Design the front of a bench control box, the plate that holds its touch panel and a stylus.

Measure from the middle of the plate's lower edge. The plate stands between the box's side plates, at x ±96, and between bottom and top plates 124 mm apart. M4 screws come through those two at x ±76, on a line 4 mm behind the front face. The panel goes in from the front, centred 62 mm up. Its body has 4 mm corners and needs a cut-out of 132 x 80 mm, its bezel is 138 x 85 mm, and clamps pull it back against the plate.

To the left, a clip for a 12 mm stylus is held by one M3 screw at (-86, 78). The stylus stands upright in the clip and is tied to a cord 0.9 mm thick, which needs an anchor nearby. Gloved operators press the screen all day, and the box is wiped with ethanol. The run is 200 a year.

Most of this plate is window, so what matters is the frame left round it. I rout outline and window from 8 mm PP in one set-up, which keeps the panel square to the box. PP stands the ethanol.

The plate is 192 x 124 mm. The window has 4 mm corners, which a router cutter can follow, and the bezel covers its edge by 3 mm at the sides and 2.5 mm above and below. Strips of 22 mm remain above and below the window, and 30 mm at each side.

M4 threads, 14 mm deep, enter the upper and lower edges at x ±76. They stand beside the window, which ends at x ±66. In an 8 mm plate they keep only 2 mm of plastic on each side, so these screws must be tightened gently.

The clip's M3 thread runs through the full 8 mm. The cord passes through a 2 mm hole at (-91, 49) and is knotted behind.

CAD program (build123d, mm):

```python
"""Screen plate, lying on its back: y runs up the plate from its lower edge, and the front face is at z = 8."""

from build123d import *

CORE = {3: 2.5, 4: 3.3, 5: 4.2, 8: 7}  # tap drills
EDGE_THREAD = 14  # depth of a thread in a plate's edge
RUN_OUT = {3: 2.5, 4: 2.5, 5: 2.5, 8: 1.5}  # the tap drill goes this much deeper than the thread
BOX_W = 208
BOX_H = 140
BOX_T = 8
INNER_W, INNER_H = BOX_W - 2 * BOX_T, BOX_H - 2 * BOX_T
BOX_SCREW_X = (-76, 76)
PANEL_W = 131
PANEL_H = 79
PANEL_R = 4
WINDOW_W, WINDOW_H, SCREEN_Z = PANEL_W + 1, PANEL_H + 1, INNER_H / 2
STYLUS_X = -86
PEN_CLIP_Z = 78
CORD_HOLE, CORD_HOLE_D = (-91, 49), 2
DOWN = (Align.CENTER, Align.CENTER, Align.MAX)


def facing(point, way):
    """A place whose z points out of the work."""
    return Plane(origin=point, z_dir=way).location


def on_face(points, z):
    """Places on a plate's upper face."""
    return [Pos(x, y, z) for x, y in points]


def on_end(y, way, across, z):
    """Places on the edge at y, which looks along way."""
    return [facing((x, y, z), (0, way, 0)) for x in across]


def holes(places, d, depth):
    with Locations(*places):
        Cylinder(d / 2, depth, align=DOWN, mode=Mode.SUBTRACT)


def blind_threads(places, m, depth=EDGE_THREAD):
    holes(places, m, depth)
    holes(places, CORE[m], depth + RUN_OUT[m])


def blank(width, y0, y1):
    with Locations((0, (y0 + y1) / 2)):
        Rectangle(width, y1 - y0)


BOX_END_EDGES = on_end(0, -1, BOX_SCREW_X, BOX_T / 2) + on_end(INNER_H, 1, BOX_SCREW_X, BOX_T / 2)

with BuildPart() as plate:
    with BuildSketch():
        blank(INNER_W, 0, INNER_H)
        with Locations((0, SCREEN_Z)):
            RectangleRounded(WINDOW_W, WINDOW_H, PANEL_R, mode=Mode.SUBTRACT)  # the panel's cut-out
    extrude(amount=BOX_T)
    holes(on_face([(STYLUS_X, PEN_CLIP_Z)], BOX_T), 3, BOX_T)
    holes(on_face([CORD_HOLE], BOX_T), CORD_HOLE_D, BOX_T)
    blind_threads(BOX_END_EDGES, 4)

result = plate.part
```
